Design the first link of a SCARA arm. Shoulder axis at x 0, elbow at x 225, heights from the table in mm.

The shoulder reducer comes from below: 90 ring, face at 204.5, twelve M3 threads on 84, O-ring 72 x 1.5. The elbow reducer comes from above: 80 ring, face at 183, twelve M3 on 74, O-ring 63 x 1.5. Both circles start on the x axis.

The column's top is at 163, with a 110 flange up to 173. Two 13 mm screw heads stand on it, 70.5 from the axis. The link must strike them through a nylon shoe: slot 15.1 wide, x 59 to 95, 9.5 high, top face at 173, held by an M4 at x 102. Allow 8 kN there. An M10 buffer screw stands on top at x 166, its 16 mm head sunk 3. The outer arm passes at 213.

Torque is 56 N m at the shoulder and 34 at the elbow; tilting 30 N m. Indoors, 600 yearly.

Torque and tilting both want a deep, wide section, so I cast a flat, ribbed shell in A356 in a gravity die: 37 mm thick, rounded to 50.5 mm radius at the shoulder and 44.5 at the elbow. The top skin is 8 mm. Four bays open downward between ribs at least 6 mm thick, so they draw from the die and the top stays clean.

The two reducer pockets are bored after casting, one from each side. Their floors are 7.5 and 8 mm thick. Counterbores leave 4 mm under every screw head and keep the heads inside the link. A rebate 1.15 mm deep in each floor takes the O-ring.

The stop lug hangs under the middle rib, 15 x 36 mm, and ends 0.5 mm above the column. With 8 kN acting about 6 mm below its root it sees 8,000 × 6 / (36 × 15² / 6) = 36 MPa. The buffer screw gets its own 21 mm boss on the same rib.

CAD program (CadQuery, mm):

```python
"""Inner link."""

import math
import cadquery as cq

PITCH = {4: 0.7, 10: 1.5}
CLEAR = {3: 3.4}


def polar(r, angle, about=(0, 0)):
    return (about[0] + r * math.cos(math.radians(angle)), about[1] + r * math.sin(math.radians(angle)))


LINK_LENGTH = 225
DRAFT = 1.5
LEAD_IN = 0.5
EDGE_BREAK = 0.3
GROOVE_DEPTH = 1.15
CORD = 1.5
M3_CBORE = (6, 3.5)
M3_MOUTH = M3_CBORE[0] + 2 * EDGE_BREAK

# Hat-type strain wave units with their crossed roller bearings
SIZE_20 = dict(outer_d=90, length=33.5, outer_circle=84, large_seal=72)
SIZE_17 = dict(outer_d=80, length=32.5, outer_circle=74, large_seal=63)
OUTER_SCREWS = 12
SEAT_DEPTH = 2
BASE_H = 163
FLANGE_T = 10
J1_SEAT_Z = BASE_H + FLANGE_T - SEAT_DEPTH
LINK_Z, LINK_TOP = 175, 212
LINK_R1, LINK_R2, LINK_EDGE = 50.5, 44.5, 1.5
LINK_WALL, LINK_RIB, LINK_CROSS_RIB, BUFFER_BOSS_D, BAY_R = 8, 7, 120, 21, 5
LINK_SEAT_1, LINK_SEAT_2 = J1_SEAT_Z + SIZE_20["length"], 183
PILOT_H, RING_GAP, SEAL_ROOM = 5, 0.6, 2 * CORD + 0.2
STOP_LUG_X, STOP_LUG_W, STOP_LUG_Z = (59, 95), 15, BASE_H + 0.5
STOP_PAD_X, STOP_PAD_W, STOP_PAD_Z = (57, 109), 20, 173
SHOE_SCREW_X = 102
J2_BUFFER_R = 59
BUFFER_SUNK = 3
SLEEVE_BORE = 16
ELBOW = (LINK_LENGTH, 0)


def spin(points, at=(0, 0)):
    """Revolves a section of (radius, z) about an upright axis."""
    return (
        cq.Workplane("XZ")
        .polyline(points)
        .close()
        .revolve(360, (0, 0, 0), (0, 1, 0))
        .translate((at[0], at[1], 0))
    )


def seat(size, mouth, floor, at):
    """A bored seat with a lead-in at its mouth and at its pilot."""
    way = math.copysign(1, floor - mouth)
    pilot = floor - way * PILOT_H
    r = size["outer_d"] / 2
    groove = (size["large_seal"] + SEAL_ROOM) / 2  # for the O-ring and grease
    return spin([
        (0, mouth),
        (r + RING_GAP + LEAD_IN, mouth),
        (r + RING_GAP, mouth + way * LEAD_IN),
        (r + RING_GAP, pilot),
        (r + LEAD_IN, pilot),
        (r, pilot + way * LEAD_IN),
        (r, floor),
        (groove, floor),
        (groove, floor + way * GROOVE_DEPTH),
        (0, floor + way * GROOVE_DEPTH),
    ], at)


def screw_holes(size, face, end, cbore_depth, at):
    """The ring of counterbored M3 clearance holes, from face to end."""
    way = math.copysign(1, end - face)
    r, head = CLEAR[3] / 2, M3_CBORE[0] / 2
    tool = spin([
        (0, face),
        (M3_MOUTH / 2, face),
        (head, face + way * EDGE_BREAK),
        (head, face + way * cbore_depth),
        (r, face + way * cbore_depth),
        (r, end),
        (0, end),
    ]).val()
    return (
        cq.Workplane("XY", origin=(at[0], at[1], 0))
        .polarArray(size["outer_circle"] / 2, 0, 360, OUTER_SCREWS)
        .eachpoint(lambda loc: tool.moved(loc), True)
    )


def tapped(d, depth, face, way, at, cbore=None):
    """A blind tapped hole. The thread stands at its major diameter."""
    pilot = round(d - PITCH[d] + 0.001, 1)
    pilot_depth = depth + 1.5 * PITCH[d] + 0.2
    section = [(0, 0)]
    if cbore:
        section += [(cbore[0] / 2, 0), (cbore[0] / 2, cbore[1]), (d / 2, cbore[1])]
    else:
        section += [(d / 2, 0)]
    section += [
        (d / 2, depth),
        (pilot / 2, depth),
        (pilot / 2, pilot_depth),
        (0, pilot_depth + 0.18 * pilot),
    ]
    return spin([(r, face + way * t) for r, t in section], at)


def link_plan(inset=0):
    """An outline round two circles, the second LINK_LENGTH along x."""
    r1, r2 = LINK_R1 - inset, LINK_R2 - inset
    lean = math.degrees(math.acos((r1 - r2) / LINK_LENGTH))
    return (
        cq.Workplane("XY")
        .moveTo(*polar(r1, lean))
        .threePointArc((-r1, 0), polar(r1, -lean))
        .lineTo(*polar(r2, -lean, ELBOW))
        .threePointArc((LINK_LENGTH + r2, 0), polar(r2, lean, ELBOW))
        .close()
    )


# Closed above, with four ribbed bays that open downward
link = (
    link_plan()
    .extrude(LINK_TOP - LINK_Z, taper=DRAFT)
    .faces(">Z").edges().fillet(LINK_EDGE)
    .translate((0, 0, LINK_Z))
)

boss_1 = LINK_CROSS_RIB - BUFFER_BOSS_D / 2
boss_2 = LINK_LENGTH - J2_BUFFER_R
plan = (
    cq.Sketch()
    .face(link_plan(LINK_WALL).val())
    .push([(0, 0)]).circle(SIZE_20["outer_d"] / 2 + LINK_RIB, mode="s")
    .push([ELBOW]).circle(SIZE_17["outer_d"] / 2 + LINK_RIB, mode="s")
    .push([(boss_1 / 2, 0)]).slot(boss_1, BUFFER_BOSS_D, mode="s")
    .push([((boss_2 + LINK_LENGTH) / 2, 0)]).slot(J2_BUFFER_R, BUFFER_BOSS_D, mode="s")
    .push([(LINK_CROSS_RIB, 0)])
    .rect(LINK_LENGTH, LINK_RIB, mode="s")
    .rect(LINK_RIB, 2 * LINK_R1, mode="s")
    .reset()
)
bays = (
    cq.Workplane("XY")
    .newObject(plan.wires().vals())
    .toPending()
    .offset2D(-BAY_R)
    .offset2D(BAY_R)
    .extrude(LINK_TOP - LINK_WALL - LINK_Z, taper=2)
    .faces(">Z").edges().fillet(3)
    .translate((0, 0, LINK_Z))
)
link = link.cut(bays)

# The J1 stop lug under the middle rib, on its pad
stop_pad = (
    cq.Workplane("XY", origin=(sum(STOP_PAD_X) / 2, 0, LINK_Z))
    .placeSketch(cq.Sketch().rect(STOP_PAD_X[1] - STOP_PAD_X[0], STOP_PAD_W).vertices().fillet(3))
    .extrude(STOP_PAD_Z - LINK_Z, taper=3)
)
# Round at its outer end, where the shoe closes
stop_lug = (
    cq.Workplane("XY", origin=(sum(STOP_LUG_X) / 2, 0, STOP_LUG_Z))
    .rect(STOP_LUG_X[1] - STOP_LUG_X[0], STOP_LUG_W)
    .extrude(STOP_PAD_Z - STOP_LUG_Z)
    .edges("|Z and <X").fillet(1)
    .edges("|Z and >X").fillet(6)
    .faces("<Z").edges().chamfer(LEAD_IN)
)
link = link.union(stop_pad).union(stop_lug)

# Reducer seats
link = link.cut(seat(SIZE_20, LINK_Z, LINK_SEAT_1, (0, 0)))
link = link.cut(seat(SIZE_17, LINK_TOP, LINK_SEAT_2, ELBOW))

# Holes from above, then from below
link = link.cut(screw_holes(SIZE_20, LINK_TOP, LINK_SEAT_1, M3_CBORE[1], (0, 0)))
link = link.cut(
    tapped(10, BUFFER_SUNK + 22.3, LINK_TOP, -1, (LINK_LENGTH - J2_BUFFER_R, 0), (SLEEVE_BORE + 0.5, BUFFER_SUNK))
)
link = link.cut(screw_holes(SIZE_17, LINK_Z, LINK_SEAT_2, 4, ELBOW))
link = link.cut(tapped(4, 9, STOP_PAD_Z, 1, (SHOE_SCREW_X, 0)))

result = link
```
